The user shuts a milling vise by pushing the end of this arm round. It hinges on a 6.004 to 6.012 mm pin, the datum, in a fork whose slot is 9.3 mm wide and whose root lies 10 mm from the pin's axis; it must swing freely by its own weight. The rated grip takes 13.1 N m at the screw, with no more than 125 N from the hand, even when the arm leans 19.5° from square to the screw. A hard push of 200 N along the pin's direction must not bend it for good. Hands are often oily and the arm is wet with cutting fluid. The yearly number is 3,000.

Leaning by 19.5°, an arm of length L works at 0.94 L, so 125 N needs at least 111 mm. The ball's centre is set at 126 mm, which brings the hand's force down to 110 N.

The arm is drop forged in C45 with its parting on the flat middle plane and 6° of draft. It tapers from 12.5 × 8.5 mm at the hinge to 7.5 × 7 mm at the tip, as the bending falls. A 16 mm ball fills the fingers and has no edges.

The eye is 15 mm across, so it clears the fork's root by 2.5 mm. Its faces are milled to 9.2 mm, which gives 0.1 mm of play in the slot, and its hole is reamed to 6.05 mm to swing on the pin.

The section through that hole is the weakest: 200 N × 126 mm / 116 mm³ = 217 MPa, which C45 carries.

The model, in FreeCAD:

```python
"""Crank arm."""

from math import atan2, cos, pi, radians, sin, sqrt, tan

import FreeCAD as App
import Part
from FreeCAD import Vector

PLAY = 0.05
FORGE_DRAFT = 6
PIN_D = 6
EYE_HOLE = PIN_D + PLAY  # the arm swings on the pin
ARM_L = 126
BALL_D = 16
EYE_R = 7.5
EYE_T = 9.2
ARM_ROOT, ARM_TIP, NECK_D, NECK_L = (12.5, 8.5), (7.5, 7), 6.5, 22


def arm_section(w, t, z):
    draft = radians(FORGE_DRAFT)
    edge = w / 2 - t / 2 * tan(draft)
    r = 2.2
    x = edge - r * tan((pi / 2 - draft) / 2)
    y = t / 2 - r

    def corner(sx, sy):
        """Start, middle and end of a corner arc, from the flank to the flat."""
        angles = (draft, (draft + pi / 2) / 2, pi / 2)
        return [Vector(sx * (x + r * cos(a)), sy * (y + r * sin(a)), z) for a in angles]

    right, left = Vector(w / 2, 0, z), Vector(-w / 2, 0, z)
    a, b, c, d = corner(1, 1), corner(-1, 1), corner(-1, -1), corner(1, -1)
    curves = [
        Part.LineSegment(right, a[0]),
        Part.Arc(a[0], a[1], a[2]),
        Part.LineSegment(a[2], b[2]),
        Part.Arc(b[2], b[1], b[0]),
        Part.LineSegment(b[0], left),
        Part.LineSegment(left, c[0]),
        Part.Arc(c[0], c[1], c[2]),
        Part.LineSegment(c[2], d[2]),
        Part.Arc(d[2], d[1], d[0]),
        Part.LineSegment(d[0], right),
    ]
    return Part.Wire([curve.toShape() for curve in curves])


def arm_form(stock=0):
    """The arm forging; stock stays on both faces of its eye."""
    arm = Part.makeLoft([arm_section(*ARM_ROOT, 0), arm_section(*ARM_TIP, ARM_L)], True, True)

    # ball and neck
    neck_z = ARM_L - NECK_L
    ball_x = BALL_D / 2 * sqrt(0.5)
    ball_z = ARM_L - ball_x
    dx, dz = ball_x - NECK_D / 2, ball_z - neck_z
    neck_r = (dx**2 + dz**2) / (2 * dx)  # the neck leaves the arm upright
    half = atan2(dx, dz)
    neck_mid = Vector(NECK_D / 2 + neck_r * (1 - cos(half)), 0, neck_z + neck_r * sin(half))
    neck_axis = Vector(0, 0, neck_z)
    neck_start = Vector(NECK_D / 2, 0, neck_z)
    neck_end = Vector(ball_x, 0, ball_z)
    ball_top = Vector(0, 0, ARM_L + BALL_D / 2)
    profile = Part.Wire([
        Part.LineSegment(neck_axis, neck_start).toShape(),
        Part.Arc(neck_start, neck_mid, neck_end).toShape(),
        Part.Arc(neck_end, Vector(BALL_D / 2, 0, ARM_L), ball_top).toShape(),
        Part.LineSegment(ball_top, neck_axis).toShape(),
    ])
    ball = Part.Face(profile).revolve(Vector(0, 0, 0), Vector(0, 0, 1), 360)

    eye_h = EYE_T / 2 + stock
    eye_end_r = EYE_R - eye_h * tan(radians(FORGE_DRAFT))
    half_eye = Part.makeCone(EYE_R, eye_end_r, eye_h, Vector(0, 0, 0), Vector(0, 1, 0))
    eye = half_eye.fuse(half_eye.mirror(Vector(0, 0, 0), Vector(0, 1, 0)))
    return arm.fuse(ball).fuse(eye)


pin_hole = Part.makeCylinder(EYE_HOLE / 2, 2 * EYE_T, Vector(0, -EYE_T, 0), Vector(0, 1, 0))

result = arm_form().cut(pin_hole).removeSplitter()
Part.show(result)
```
